Design the bearing ring between two links of a hand-moved camera boom. The lower link ends in a level face, 66 mm square with 20 mm corners. From its centre rises a spindle whose collar is 32 mm in diameter and 1.6 mm high. A 6 mm stop pin also stands up from the face, 20 mm from the centre. The upper joint rests on the ring with about 70 N and turns 165° either way at hand speed; it must never touch the collar. The ring has to stay still on the lower link. It is in plain view and wiped daily with disinfectant, and no one will grease it. 400 a year.

With no grease and daily wiping, the ring itself must slide, so it is acetal. A flat ring needs no more than a laser cut from 2 mm sheet. That thickness stands 0.4 mm above the collar, which is the allowance for wear.

The outside is 64 mm, just inside the link's 66 mm face, so no edge sticks out. The hole is 32.5 mm and centres on the collar. About 2,300 mm² remains. Even if the joint above covers only half of that, 70 N presses with some 0.06 MPa.

A slot 6.4 mm wide runs outward from the hole and takes the 6 mm stop pin. That keeps the ring from turning with the upper joint, so sliding happens on the top face only. The slot is open to the hole because a separate 6.4 mm hole for the pin would leave a wall of only 0.55 mm between the two. The ring drops over spindle and pin together.

The model, in build123d:

```python
"""Elbow thrust washer."""

from math import acos, sin, tan
from build123d import *

ELBOW_STOP = 20
ELBOW_COLLAR = 32
THRUST_T = 2
LOWER_W = 66
ELBOW_PIN = (6, 30, 23, 6)
DOWN = (Align.CENTER, Align.CENTER, Align.MAX)
X, Y, Z = Vector(1, 0, 0), Vector(0, 1, 0), Vector(0, 0, 1)


def path(points, close=False):
    """Lines through points (x, y), with a tangent arc at each (x, y, radius)."""
    spots, corners = [Vector(*p[:2]) for p in points], []
    for k, p in enumerate(points):
        if len(p) < 3 or not p[2]:
            corners.append([spots[k]])
            continue
        a, b = (spots[k - 1] - spots[k]).normalized(), (spots[(k + 1) % len(spots)] - spots[k]).normalized()
        half = acos(a.dot(b)) / 2
        corners.append([spots[k] + a * (p[2] / tan(half)), spots[k] + (a + b).normalized() * (p[2] / sin(half) - p[2]), spots[k] + b * (p[2] / tan(half))])
    edges = []
    for here, there in zip(corners, corners[1:] + corners[:close]):
        if len(here) == 3:
            edges.append(Edge.make_three_point_arc(*here))
        if (there[0] - here[-1]).length > 1e-5:
            edges.append(Edge.make_line(here[-1], there[0]))
    return Wire(edges)


def outline(points, inset=0):
    rim = path(points, close=True)
    face = Face(rim.offset_2d(-inset, Kind.INTERSECTION if inset > 0 else Kind.ARC) if inset else rim)
    return face if face.normal_at().Z > 0 else -face


def oblong(x0, x1, y0, y1, r=0):
    return [(x0, y0, r), (x1, y0, r), (x1, y1, r), (x0, y1, r)]


def across(axis, at):
    """The sketch plane square to an axis. Its coordinates are y, z for X; x, z for Y; x, y for Z."""
    return Plane.YZ.offset(at) if axis == X else Plane.XZ.offset(-at) if axis == Y else Plane.XY.offset(at)


def prism(shape, axis, start, end, mode=Mode.ADD, draft=0):
    """Extrudes an outline or a sketch along an axis; with draft it narrows from start to end."""
    with BuildSketch(across(axis, start)) as flat:
        add(outline(shape) if isinstance(shape, list) else shape)
    way = axis * (1 if end > start else -1)
    if not draft:
        return extrude(flat.sketch, amount=abs(end - start), dir=way, mode=mode)
    solid = Solid.extrude(flat.sketch.face(), way * abs(end - start))
    walls = [f for f in solid.faces() if abs(f.normal_at().dot(way)) < 0.5]
    return add(solid.draft(walls, Plane(axis * start, z_dir=way), draft), mode=mode)


def bore(places, d, depth):
    with Locations(*places):
        Cylinder(d / 2, depth, align=DOWN, mode=Mode.SUBTRACT)


def disc(d, x=0, y=0):
    return Face(Wire.make_circle(d / 2, Plane((x, y, 0))))


def slot(length, width, x=0, y=0):
    return oblong(x - length / 2, x + length / 2, y - width / 2, y + width / 2, min(length, width) / 2)


outside = LOWER_W - 2
hole = ELBOW_COLLAR + 0.5
stop = ELBOW_STOP
pin = ELBOW_PIN[0]

with BuildPart() as washer:
    prism(disc(outside), Z, 0, THRUST_T)
    bore([Pos(0, 0, THRUST_T)], hole, THRUST_T)
    prism(slot(stop + pin + 0.4, pin + 0.4, stop / 2), Z, 0, THRUST_T, Mode.SUBTRACT)  # the stop pin keeps it from turning

result = washer.part
```
